A field tractor's warning beacon must stand behind its solar roof, with the radio receiver slung below. This part holds both; ten are needed a year.

Datum: the rear face of the roof's last cross tube, at its middle and top. Distances run rearward along the roof.
- The cross tube is mild steel, 40 mm high.
- The solar module covers the top plane as far as 176 mm, so nothing there may rise above it.
- The beacon stands on a 104 mm round steel pad, centred at 234 mm on the top plane. Its 4 mm lead comes down through a 16 mm hole in the pad.
- The receiver's case is 40 mm wide and hangs underneath, centred at 46 mm, with two M5 screws 72 mm apart lengthwise.
- The beacon's lead arrives from below, behind the receiver, which ends at 88 mm.
- The roof rises 5° rearward, and the arm with it. A ribbed plug closes the arm's rear end after coating.
- Someone may push the beacon with 250 N.
- Rain and vibration.

A 250 N push at 234 mm gives 59 Nm at the cross tube, and only about 20 MPa in a 40 × 40 × 2 tube where the drain and the first rivet nut's hole lie side by side in its floor. Strength would allow less, but this section matches the cross tube's height and the receiver's width, and carries the lead inside.

The arm is S235, sawn square to 271 mm and welded to the cross tube with its top in the module's plane. It ends 37 mm behind the beacon's centre, so the pad has tube under most of its length.

Holes are drilled before welding. Two of 7 mm in the floor, at 10 and 82 mm, take rivet nuts for the receiver. One of 22 mm at 126 mm takes a grommet, between receiver and beacon, where the lead enters from below and rain does not fall in. One of 16 mm in the top meets the hole in the pad. The arm is powder coated with the frame.

Water that creeps past the plug or under the beacon runs down to the cross tube, which closes the arm's low end. Without a drain it would stand about 12 mm deep there before it spilled over the grommet's lip. So the floor has a 5 mm hole at 9 mm, 13 mm to the right of the middle, where it clears the receiver's 20 mm wide ear by 0.5 mm. Its front edge is 6.5 mm from the cross tube, clear of the weld, and at 5° leaves water only 0.6 mm deep.

The part in CadQuery (millimetres):

```python
"""Beacon arm. z runs rearward from the cross tube's rear face and x is up; the origin is on the arm's axis, 20 mm below the brief's datum."""

import cadquery as cq

SIDES = (1, -1)  # left, right
RAIL_NUT = (7, 11.5)  # flush M5 rivet nut: hole and length
POST = 40
SQUARE = (POST, POST, 2, 4)  # EN 10219 hollow sections: depth, width, wall, corner radius
ROOF_LENGTH = 1482
ROOF_TUBE_Y = (POST / 2, ROOF_LENGTH - 28)
BEACON_Y = 1708
BEACON_ARM_END = 1745
GROMMET_HOLE = 22
ARM_HOLE_Y = 1600
ARM_HOLE = 16
ARM_DRAIN = 5
RECEIVER_Y = 1520
CASE_SCREW_SPAN = 72

start = ROOF_TUBE_Y[1] + POST / 2  # the cross tube's rear face, along the roof
length = BEACON_ARM_END - start

# Holes as (y, z) across and along the arm
ARM_INLET_AT = (0, ARM_HOLE_Y - start)
ARM_DRAIN_AT = (-13, 9)  # at the arm's low end, beside the receiver's ear
CASE_SCREWS = [(0, RECEIVER_Y - start + side * CASE_SCREW_SPAN / 2) for side in SIDES]

depth, width, wall, corner = SQUARE
bore = (
    cq.Workplane("XY")
    .box(depth - 2 * wall, width - 2 * wall, length, centered=(True, True, False))
    .edges("|Z")
    .fillet(corner - wall)
)
part = (
    cq.Workplane("XY")
    .box(depth, width, length, centered=(True, True, False))
    .edges("|Z")
    .fillet(corner)
    .cut(bore)
)

# Underside: cable inlet, rivet nuts and drain
underside = cq.Workplane("YZ")
part = (
    part
    .cut(underside.pushPoints([ARM_INLET_AT]).circle(GROMMET_HOLE / 2).extrude(-depth))
    .cut(underside.pushPoints(CASE_SCREWS).circle(RAIL_NUT[0] / 2).extrude(-depth))
    .cut(underside.pushPoints([ARM_DRAIN_AT]).circle(ARM_DRAIN / 2).extrude(-depth))
)

# Top: beacon
part = part.cut(cq.Workplane("YZ").center(0, BEACON_Y - start).circle(ARM_HOLE / 2).extrude(depth))

result = part
```
